Job: close the outer race of a robot joint's crossed roller bearing, and carry the output seal. The datum is the joint with the rear half, which is also the plane of the roller centres. Heights are in mm toward the output.

- Rollers: 36, 9 x 8.8, on a 119 circle, leaning 45 degrees in and out in turn, 0.004 preload. The inner race is 117 across.
- Rear half: 157 across. Two 5 mm dowels stand 7.5 out of it, on a 147 circle at 11.25 and 168.75 degrees. A 136 x 1.5 O-ring seals the joint.
- Screws: M5 socket heads, 8.5 across and 5 high, on the 147 circle. Sixteen from 0 degrees, four from 56.25 degrees.
- Seal: 112 x 130 x 7 lip seal, on a track from 7.5 to 15.5.
- Driven part: its face lies at 17.5 and may cover everything.

The tilting moment is 759 N m, or 2.0 kN on the worst roller. Dust and coolant mist outside. 2,000 a year.

The screws, the seal and the driven part's face share 17.5 mm of height, and that sets the profile. The screw heads seat at 10.5, so their tops lie 2 mm below the driven part. Inside them a collar 137 mm across rises to 16.5. It leaves 0.75 mm to the heads and a 3.5 mm wall round the 130 mm seal seat, whose floor is at 9.

Bearing steel 100Cr6, hardened through, carries the 2.0 kN roller load. The ring is turned from tube, drilled, hardened and ground. Its 45 degree flank is ground while dowelled to the rear half, so the two form one true race.

The dowel holes are blind, 8.5 deep, which leaves 2 mm of steel against dirt. A groove 1.15 deep in the joint face holds the O-ring. All twenty screw holes are 5.5 mm and plain, since the threads lie behind this ring.

The part in build123d (millimetres):

```python
"""Front outer ring. Z points toward the output, and the joint with the rear half, the brief's datum, lies at z = 72.5."""

import math
from build123d import *

EDGE = 0.5  # chamfer on outside edges and lead-ins
SEAM = 0.3  # chamfer at seams and small edges
MOUTH = 0.2  # countersink of a hole, a side
BODY_D = 157
PILOT_D = 136
SPLIT_Z, STEP_Z, COLLAR_Z = 72.5, 83, 89
COLLAR_D = 137
ROLLER_CIRCLE = 119
ROLLER_D = 9
PRELOAD = 0.004  # each race is gauged, and filled with the grade of rollers that is so much larger
RACE = (ROLLER_D - PRELOAD) / math.sqrt(2)  # from a roller's centre to the root of either V
RACE_GAP = 2  # between the lands of the inner and the outer ring
SEAM_GROOVE = (PILOT_D, PILOT_D + 4, 1.15)
SCREW_CIRCLE = 147
SCREW_HOLE = 5.5
LONG_COUNT = 16
SHORT_COUNT = 4
SHORT_START = 2.5 * 360 / LONG_COUNT
RING_DOWELS = [k * 360 / LONG_COUNT for k in (0.5, 7.5)]  # centre the front ring on the rear one, and fit one way only; the rings are ground as a pair
RING_DOWEL_HOLE, RING_DOWEL_DEPTH = 5.02, 8.5  # blind in the front ring
OUTPUT_SEAL = (112, 130, 7)  # shaft, bore, width; shaped as DIN 3760 type A, in a size of its own
OUTPUT_SEAL_Z = 81.5


class Round(float):
    """A fillet radius, where a plain number would be a chamfer."""


ROLLER_R = ROLLER_CIRCLE / 2
OUTER_LAND_R = ROLLER_R + RACE_GAP / 2
LAND_H = RACE - RACE_GAP / 2  # from the roller plane to where a raceway meets its land
FRONT_RING_OUTSIDE = [(BODY_D / 2, SPLIT_Z, SEAM), (BODY_D / 2, STEP_Z, EDGE), (COLLAR_D / 2, STEP_Z, Round(EDGE)), (COLLAR_D / 2, COLLAR_Z, SEAM)]
FRONT_RING_SEAT = [(OUTPUT_SEAL[1] / 2, COLLAR_Z, EDGE), (OUTPUT_SEAL[1] / 2, OUTPUT_SEAL_Z, Round(EDGE)), (OUTER_LAND_R, OUTPUT_SEAL_Z, SEAM)]
FRONT_RING_RACE = [(OUTER_LAND_R, SPLIT_Z + LAND_H), (ROLLER_R + RACE, SPLIT_Z)]


def polar(radius, angle):
    return radius * math.cos(math.radians(angle)), radius * math.sin(math.radians(angle))


def broken(corners):
    """The corners of a closed outline, with its chamfers cut."""
    points = []
    for before, (r, z, *size), after in zip(corners[-1:] + corners[:-1], corners, corners[1:] + corners[:1]):
        if size and not isinstance(size[0], Round):
            for other in (before, after):
                part = size[0] / math.dist((r, z), other[:2])
                points.append((r + (other[0] - r) * part, z + (other[1] - z) * part))
        else:
            points.append((r, z, *size))
    return points


def section(corners):
    """A half section with its chamfers and fillets, to be revolved about Z."""
    points = broken(corners)
    with BuildSketch(Plane.XZ) as sketch:
        with BuildLine():
            Polyline(*[point[:2] for point in points], close=True)
        make_face()
        for r, z, *size in points:
            if size:
                fillet(sketch.vertices().sort_by_distance((r, z))[0], float(size[0]))
    return sketch.sketch


def band(inside, outside, low, high, edge=None):
    """The half section of a plain ring or groove."""
    size = (edge,) if edge else ()
    return section([(inside / 2, low, *size), (outside / 2, low, *size), (outside / 2, high, *size), (inside / 2, high, *size)])


def bore(d, mouth_z, end_z, point=None, through=False, flat=False):
    """The half section of a countersunk hole; point: the diameter and depth of its tap drill."""
    way = math.copysign(1, end_z - mouth_z)
    corners = [(0, mouth_z), (d / 2 + MOUTH, mouth_z), (d / 2, mouth_z + way * MOUTH)]
    corners += [(d / 2, end_z - way * MOUTH), (d / 2 + MOUTH, end_z)] if through else [(d / 2, end_z)]
    if point:
        floor = mouth_z + way * point[1]
        cone = 0 if flat else point[0] / 2 / math.tan(math.radians(59))
        return section(corners + [(point[0] / 2, end_z), (point[0] / 2, floor), (0, floor + way * cone)])
    return section(corners + [(0, end_z)])


def drill_at(hole, circle, angles):
    """Holes of that half section on a circle."""
    tool = Solid.revolve(hole.face(), 360, Axis.Z)
    return [Pos(*polar(circle / 2, angle)) * tool for angle in angles]


def drill(hole, circle, count, start=0):
    """An even ring of holes."""
    return drill_at(hole, circle, [start + k * 360 / count for k in range(count)])


with BuildPart() as ring:
    revolve(section(FRONT_RING_OUTSIDE + FRONT_RING_SEAT + FRONT_RING_RACE), Axis.Z)
    revolve(band(*SEAM_GROOVE[:2], SPLIT_Z, SPLIT_Z + SEAM_GROOVE[2]), Axis.Z, mode=Mode.SUBTRACT)
    for count, start in ((LONG_COUNT, 0), (SHORT_COUNT, SHORT_START)):
        add(drill(band(0, SCREW_HOLE, SPLIT_Z, STEP_Z), SCREW_CIRCLE, count, start), mode=Mode.SUBTRACT)
    add(drill_at(bore(RING_DOWEL_HOLE, SPLIT_Z, SPLIT_Z + RING_DOWEL_DEPTH), SCREW_CIRCLE, RING_DOWELS), mode=Mode.SUBTRACT)

result = ring.part
```
